While a fitter drives the nine M6 screws of a panelboard's cover, something must take the weight of cover and door, about 10 kg. We need a bracket for the back of the cover, one per panel and 3,000 a year, that stands on the upper edge of the box's lower front flange. Measured from the cover's back, that flange is 1.5 mm thick and its front lies 5 behind while the foam seal is slack and 3.5 behind once the screws are tight; the cover's 7.5 mm holes leave 0.75 round each screw, the bracket sits in the dry inside the seal, and the feeder's locknut begins 48 behind the cover.

The cover needs a ledge that finds the flange's edge and holds the screw holes in line with their nuts. A 50 mm length of folded angle in 1.5 mm DC01 does it. It is laser cut, bent once, spot welded to the cover and painted with it.

The lower leg reaches 14 behind the cover. On slack foam the flange's back is at 5 + 1.5 = 6.5, so 7.5 of the leg still hooks over it. The outer bend ends 3 behind the cover, so the flange always meets flat metal.

The leg is set 0.4 above the edge when the screws are central. Resting on it, the cover drops by 0.4, within the 0.75 that the holes allow, and every screw can start.

With 98 N at a lever of 6.5 at most, the bend sees 98 × 6.5 / (50 × 1.5² / 6) = 34 MPa. The upper leg is 22 high and gives the welds 19 of flat.

The part in FreeCAD (millimetres):

```python
"""Cover rest. It sits on the box's lower flange and carries the cover while the screws go in."""

import math
import FreeCAD as App
import Part
from FreeCAD import Vector

SHEET = 1.5
REST_L = 50
REST_UP = 22
REST_IN = 14

r = SHEET  # inner bend radius
R = r + SHEET  # outer bend radius
x = -REST_L / 2
c = math.cos(math.radians(45))

# The section of the folded sheet, both bend arcs about (y, z) = (R, -R)
outer_bend = Part.Arc(Vector(x, R, 0), Vector(x, R - R * c, -R + R * c), Vector(x, 0, -R))
inner_bend = Part.Arc(Vector(x, SHEET, -R), Vector(x, R - r * c, -R + r * c), Vector(x, R, -SHEET))

section = Part.Wire([
    Part.LineSegment(Vector(x, REST_UP, 0), Vector(x, R, 0)).toShape(),
    outer_bend.toShape(),
    Part.LineSegment(Vector(x, 0, -R), Vector(x, 0, -REST_IN)).toShape(),
    Part.LineSegment(Vector(x, 0, -REST_IN), Vector(x, SHEET, -REST_IN)).toShape(),
    Part.LineSegment(Vector(x, SHEET, -REST_IN), Vector(x, SHEET, -R)).toShape(),
    inner_bend.toShape(),
    Part.LineSegment(Vector(x, R, -SHEET), Vector(x, REST_UP, -SHEET)).toShape(),
    Part.LineSegment(Vector(x, REST_UP, -SHEET), Vector(x, REST_UP, 0)).toShape(),
])

rest = Part.Face(section).extrude(Vector(REST_L, 0, 0))

result = rest
Part.show(result)
```
